Each front caster of a heavy cart needs a seat in the frame that it bolts up to from below. From the swivel's axis, the webs of two cross beams stand 200 mm ahead and 400 mm behind. Two upright S355 ribs, 12 mm thick and 100 mm high, join these webs under the deck; their inner faces stand 200 mm to either side of the axis. The caster's round flange is 370 mm across and has four M20 bolts at ±140 mm across and ±80 mm along the cart. Above the seating plane a collar of 190 mm rises 3 mm, and screw heads inside a circle of 181 mm rise 13 mm. The deck's underside is 35 mm above that plane. The wheel carries 18.6 kN and trails by 160 mm in any direction. We build 200 a year.

The load sits 160 mm off the axis, so the seat takes 18.6 × 0.16 = 3 kN m of tilt as well as the weight. With bolts 160 mm apart along the cart, a tilt that way pulls 3 / 0.16 / 2 = 9.4 kN on a bolt, and the worst slanting tilt 11 kN.

A 20 mm S355 plate gives each M20 a thread one diameter long and stays 15 mm below the deck, so no nuts are needed where nobody could hold them. It is 600 mm long, to fill the space between the two webs and be welded to both. Its 400 mm width covers the flange with 15 mm to spare on each side, and fills the space between the ribs, which are welded along its edges. The plate needs them: with the wheel trailing to the rear, the rear web takes 18.6 × 360 / 600 = 11.2 kN, which bends the seat with 11.2 × 0.4 = 4.5 kN m. Beside the central hole the plate alone has a section modulus of 206 × 20² / 6 = 13,700 mm³ and would see about 325 MPa, close to its yield point. The two ribs have 2 × 12 × 100² / 6 = 40,000 mm³ and see about 110 MPa.

The central hole of 194 mm clears the collar by 2 mm all round and gives the screw heads their room. The plate is plasma-cut, and the threads are cut in a jig after welding, when it has stopped moving.

CAD program (CadQuery, mm):

```python
"""Caster pad. The origin lies on the swivel's axis."""

import cadquery as cq

POCKET_Y = 930
CROSS_W = 60
DRIVE_BAY_Y = (POCKET_Y + CROSS_W / 2, 1480)  # the backs of the two cross beams at each axle
CASTER_BAY_Y = (-1560, -DRIVE_BAY_Y[0])
AXLE_Y = 1200
TRAIL = 160
SWIVEL_Y = -AXLE_Y - TRAIL
SWIVEL_BOSS = 190
SWIVEL_BOLTS = [(x, y) for x in (-140, 140) for y in (-80, 80)]  # a socket passes the crown and the axle's ends
CASTER_PAD_W = 400
CASTER_PAD_T = 20

pad = (
    cq.Workplane("XY")
    .moveTo(0, sum(CASTER_BAY_Y) / 2 - SWIVEL_Y)
    .rect(CASTER_PAD_W, CASTER_BAY_Y[1] - CASTER_BAY_Y[0])
    .moveTo(0, 0)
    .circle(SWIVEL_BOSS / 2 + 2)
    .pushPoints(SWIVEL_BOLTS)
    .circle(20 / 2)
    .extrude(CASTER_PAD_T)
)

result = pad
```
